A cover for the top of a drone's propeller hub, 12,000 a year.

- The hub's top is flat, 29.9 × 7.5 mm with round ends. The cover should stay within it.
- Datum: centre of that face. At x 0 is a screw in a 4.4 mm recess; at x ±11 are pin heads in 3.6 mm recesses. All lie below the surface and are to be hidden from dirt.
- Two 1.8 mm holes go straight through the hub at x ±5. The hub is 5 mm thick there.
- Below the hub a central boss, 7.4 mm across, stands between the holes. The motor is 7 mm further down.
- The hub spins at up to 12,400 rpm outdoors, 0 to 40 °C. The cover must stay on, yet come off with bare fingers whenever the screw is needed, and go back many times.

To be pulled off by hand again and again, the cap has to give, so it is moulded in soft TPU with its fastening built in.

Two 1.72 mm stems pass through the hub's holes. Each ends in a barb 2.0 mm across, which must squeeze through the 1.8 mm hole and then opens below the hub. The barb's point tapers to 1.2 mm to find the hole, and it ends 1.1 mm under the hub, well above the motor. At its widest it clears the central boss by 0.3 mm. Because the material stretches, the barbs also strip out of the mould without side cores.

The top is a plate 0.9 mm thick, 27.6 mm long and 6.2 mm wide, enough to cover the screw and both pin recesses while staying inside the hub's edge. Its waist narrows to 5.2 mm, still wider than the screw's recess. The sides slope 20°. The two stems match, so the cap adds no imbalance.

The barbs are this small so that the cap can be fitted by hand. To enter its hole a 2.4 mm barb would have to lose 44% of its section, and the soft stem that pushes it through 5 mm of hub folds or swells and jams first. At 2.0 mm the barbs lose 19%, and still catch 0.1 mm all round.

Fingers also find no hold on sides only 0.9 mm high that slope away from them. So there are two nail notches under the plate's long sides, at x 8 on one side and x -8 on the other to keep the balance. Each is 6 mm long, 0.8 mm deep and 0.5 mm high, which leaves 0.5 mm of plate beside the pin recesses.

The model, in build123d:

```python
"""Hub cap. Soft, so that it pulls off by hand to uncover the hub's screw.
The centre of the hub's top face is at z = 29.6 (HUB_TOP), not at the origin; the stems point down."""

from build123d import *

HUB_PLATE = 1.4
HUB_GAP = 2.2
BLADE_Z = 27.1
HUB_TOP = BLADE_Z + HUB_GAP / 2 + HUB_PLATE
HUB_PEG, HUB_PEG_HOLE = 5, 1.8
HUB_CAP, HUB_CAP_WAIST, HUB_CAP_SWEEP = (27.6, 6.2), 5.2, 22
NAIL_NOTCH, NAIL_NOTCH_X = (6, 0.8, 0.5), 8  # length, depth and height; place along the cap
SUB = Mode.SUBTRACT


def turned(profile):
    """The (radius, z) outline revolved about z."""
    with BuildPart() as part:
        with BuildSketch(Plane.XZ):
            Polygon(*profile, align=None)
        revolve(axis=Axis.Z)
    return part.part


HUB_BOTTOM = BLADE_Z - HUB_GAP / 2 - HUB_PLATE

r = HUB_PEG_HOLE / 2
barbed = turned([(0, HUB_TOP), (r - 0.04, HUB_TOP), (r - 0.04, HUB_BOTTOM), (r + 0.1, HUB_BOTTOM - 0.1), (r - 0.3, HUB_BOTTOM - 1.1), (0, HUB_BOTTOM - 1.1)])
with BuildPart() as cap:
    with BuildSketch(Plane.XY.offset(HUB_TOP)):
        SlotOverall(*HUB_CAP)
        with GridLocations(1, HUB_CAP_WAIST + 2 * HUB_CAP_SWEEP, 1, 2):
            Circle(HUB_CAP_SWEEP, mode=SUB)
    extrude(amount=0.9, taper=20)
    # a nail notch under each long side, at opposite ends for balance
    with BuildSketch(Plane.XY.offset(HUB_TOP)):
        with Locations((NAIL_NOTCH_X, HUB_CAP[1] / 2), (-NAIL_NOTCH_X, -HUB_CAP[1] / 2)):
            Rectangle(NAIL_NOTCH[0], 2 * NAIL_NOTCH[1])
    extrude(amount=NAIL_NOTCH[2], mode=SUB)
    add([Pos(x, 0) * barbed for x in (HUB_PEG, -HUB_PEG)])

result = cap.part
```
